Half a million small pinions a year are wanted for the motor shaft of a cheap micro servo. The pinion starts a plastic gear train and must run quietly at up to 27,000 rpm, in both directions, with 0.8 mN m at stall and 1.5 mN m at worst, when the output is blocked at speed and the servo's overload clutch slips.

Take its lower end as z 0. The motor's bush ends at z -0.2. The shaft is 0.8 mm thick and ends at z 1.9; from z 0.2 to 1.6 it has a knurl, 0.84 mm across. The wheel it drives lies at z 0 to 1.1, on centres of 5.7 ±0.05 mm: 47 teeth, module 0.2, 20°, profile shift -0.02, 9.9 mm over the tips. The ratio is 47:9. Another gear passes over the pinion at z 3.0. The train is greased and works at -10 to 50 °C.

The tooth load is small: 1.5 N mm / 0.92 mm = 1.6 N, or 1.6 / (1.1 × 0.2) = 7 MPa before the form factor. Unfilled PA6 carries that and runs quietly, and moulding forms teeth and bore in one shot.

The ratio gives nine teeth. The centres are 0.1 mm wider than standard and the wheel is hardly shifted, so the pinion takes a shift of 0.55. That makes its teeth 0.38 mm thick at the pitch circle instead of 0.30 mm. The tips are 2.34 mm across.

The bore is 0.788 mm, a light press on the plain shaft, and the knurl bites into it to carry the torque. Only 0.3 mm of nylon is left between bore and tooth roots, so a tighter press would risk a split. At 2.0 mm the pinion is longer than the mesh needs: it covers the whole knurl and stays 1 mm under the next gear. A 0.1 mm chamfer starts it on the shaft.

CAD program (FreeCAD, mm):

```python
"""Motor pinion."""

import math
import FreeCAD as App
import Part
from FreeCAD import Vector

PRESS = 0.012  # the shaft's knurl grips as well
BLEND = 0.2
PIN_CENTRES = 6.1
MOTOR_CENTRES = 5.7
STAGES = [(0.2, MOTOR_CENTRES, 9, 0.55, 2.34, 47, 9.9, 0.03),
          (0.25, PIN_CENTRES, 10, 0.4, 3.16, 38, 10.05, 0.035),
          (0.265, PIN_CENTRES, 11, 0.2, 3.57, 35, 9.65, 0.035),
          (0.365, PIN_CENTRES, 8, 0.3, 3.86, 25, 9.75, 0.04)]
PRESSURE_ANGLE = 20
TIP_GAP = 0.06
PINION_L = 2.0
MOTOR_SHAFT_D = 0.8


def polar(radius, degrees):
    return Vector(radius * math.cos(math.radians(degrees)), radius * math.sin(math.radians(degrees)), 0)


def involute(angle):
    return math.tan(angle) - angle


def spline(points):
    curve = Part.BSplineCurve()
    curve.interpolate(points)
    return curve.toShape()


def gear_outline(teeth, module, shift, backlash, tip_d, root_r, tooth_at):
    """Involute teeth with round roots; one tooth points to the angle tooth_at."""
    alpha, step = math.radians(PRESSURE_ANGLE), 360 / teeth
    base_r, tip_r = module * teeth / 2 * math.cos(alpha), tip_d / 2
    half_tooth = (math.pi / 2 + 2 * shift * math.tan(alpha) - backlash / module / 2) / teeth
    foot_r = max(base_r, root_r + 0.2 * module)
    radii = [foot_r + (tip_r - foot_r) * (k / 4) ** 1.5 for k in range(5)]
    flank = [(r, math.degrees(half_tooth + involute(alpha) - involute(math.acos(base_r / r)))) for r in radii]
    edges = []
    for k in range(teeth):
        middle = tooth_at + k * step
        rising = [polar(r, middle - half) for r, half in flank]
        falling = [polar(r, middle + half) for r, half in reversed(flank)]
        edges.append(spline(rising))
        edges.append(Part.Arc(rising[-1], polar(tip_r, middle), falling[0]).toShape())
        edges.append(spline(falling))
        edges.append(Part.Arc(falling[-1], polar(root_r, middle + step / 2),
                              polar(foot_r, middle + step - flank[0][1])).toShape())
    return Part.Face(Part.Wire(edges))


def pinion_outline(stage, mate_at):
    """The stage's pinion, with a tooth toward its wheel."""
    module, centres, teeth, shift, tip_d, _, wheel_tip_d, backlash = STAGES[stage]
    return gear_outline(teeth, module, shift, backlash, tip_d, centres - wheel_tip_d / 2 - TIP_GAP, mate_at)


pinion = pinion_outline(0, 180).extrude(Vector(0, 0, PINION_L))
pinion = pinion.cut(Part.makeCylinder((MOTOR_SHAFT_D - PRESS) / 2, PINION_L))
# the bore's lower rim is the only closed edge at the bottom
rim = [e for e in pinion.Edges if e.isClosed() and e.CenterOfMass.z < 0.01]
pinion = pinion.makeChamfer(BLEND / 2, rim)

result = pinion
Part.show(result)
```
